- Needed: 20,000 a year of the moving part that carries the rubber disc of a check valve for drinking water.
- Datum: the disc's sealing face; distances run downstream.
- Disc: silicone, 3 mm thick, 31.4 mm across, with a 7.7 mm hole. A 21 mm washer, 2 mm thick, and a 2.9 × 9.5 tapping screw hold it and should squeeze it by 10 %.
- Seat lip: 28.6 mm in diameter.
- Spring: 13.4 mm inside, 15.4 mm outside. Its far end rests at 31.9 mm and it must be 25.4 mm long when shut.
- Guide: an 8.3 mm bore from 23 to 34.4 mm. Its front end is the stop, after 15 mm of lift.
- Surrounding ribs narrow to 34.6 mm across at 21 mm, then turn inward, to 16.4 mm at 31.9 mm.
- Backpressure: 12.1 bar in service and 24 bar on test, in water up to 82 °C.

Low friction in the guide and a one-piece shape with a stem point to moulded acetal, but it is too weak for the test pressure in hot water, as shown below. The holder is moulded in PPS with 40 % glass instead, in a grade approved for drinking water. That slides less freely, but the guide carries little more than the weight of holder, disc, washer and screw, about 16 g.

The disc sits in a recess with a rim 34 mm across, which clears the ribs by 0.3 mm a side. An 8 mm hub passes through the disc and ends 0.3 mm behind its face. The washer lands on the hub, so the squeeze is 0.3 of 3 mm however hard the screw is driven.

The plate behind the disc is 3.5 mm thick. As a plain plate on the lip it would see about 25 MPa at 12.1 bar. The hub and a raised boss stiffen the middle, where that stress peaks, but the plate at the boss's edge still sees about as much. At 24 bar it is about 50 MPa. Acetal yields at about 65 MPa in cold water but at about 35 MPa at 82 °C, so an acetal holder would miss the test pressure in hot water by about 15 MPa. PPS with 40 % glass keeps over 100 MPa at 82 °C, twice the stress. It is more brittle than acetal, so the screw's hole is 2.5 mm wide at mid-depth, to keep the thread from splitting the hub. Lasting backpressure in hot water still needs a trial, and so does the guide's wear against the glass.

The boss centres the spring and meets the guide after 15 mm. The stem tapers from 8 to 7.6 mm and reaches 7.4 mm into the guide when shut. Its tip is chamfered for entry, and it is cored out to keep the wall near 1.8 mm.

CAD program (OpenSCAD, mm):

```openscad
// Disc holder, moulded in PPS with 40 % glass. Z runs downstream; the disc's
// sealing face, the brief's datum, is at Z = 15.6 (DISC_Z).

$fn = 96;

GUIDE_LEAD = 0.8;
GUIDED_L = 7.4;
DISC_Z = 15.6;
DISC_T = 3;
DISC_R = 15.7;
HUB_R = 4;
HOLDER_R = 17;
HOLDER_Z = 22.1;
LIFT = 15;
WASHER_Z = DISC_Z + 0.3;

GUIDE_Z = HOLDER_Z + 1.5 + LIFT;

back = DISC_Z + DISC_T;
tip = GUIDE_Z + GUIDED_L;

module holder() {
    rotate_extrude()
        polygon([
            [1.3, WASHER_Z],  // the screw's hole, 2.5 across at mid-depth
            [HUB_R, WASHER_Z],
            [HUB_R, back],
            [DISC_R, back],
            [DISC_R, DISC_Z + 0.6],
            [HOLDER_R, DISC_Z + 0.6],
            [HOLDER_R, back],
            for (a = [0 : 5 : 90])
                [HOLDER_R - 1.1 + cos(a), HOLDER_Z - 1 + sin(a)],
            [6.5, HOLDER_Z],
            [6.3, HOLDER_Z + 1.5],
            [HUB_R, HOLDER_Z + 1.5],
            [HUB_R - 0.2, tip - GUIDE_LEAD],
            [HUB_R - 0.2 - GUIDE_LEAD, tip],
            [2.2, tip],
            [2, 27],
            [0, 27],
            [0, 24.5],
            [1.2, 24.5]
        ]);
}

holder();
```
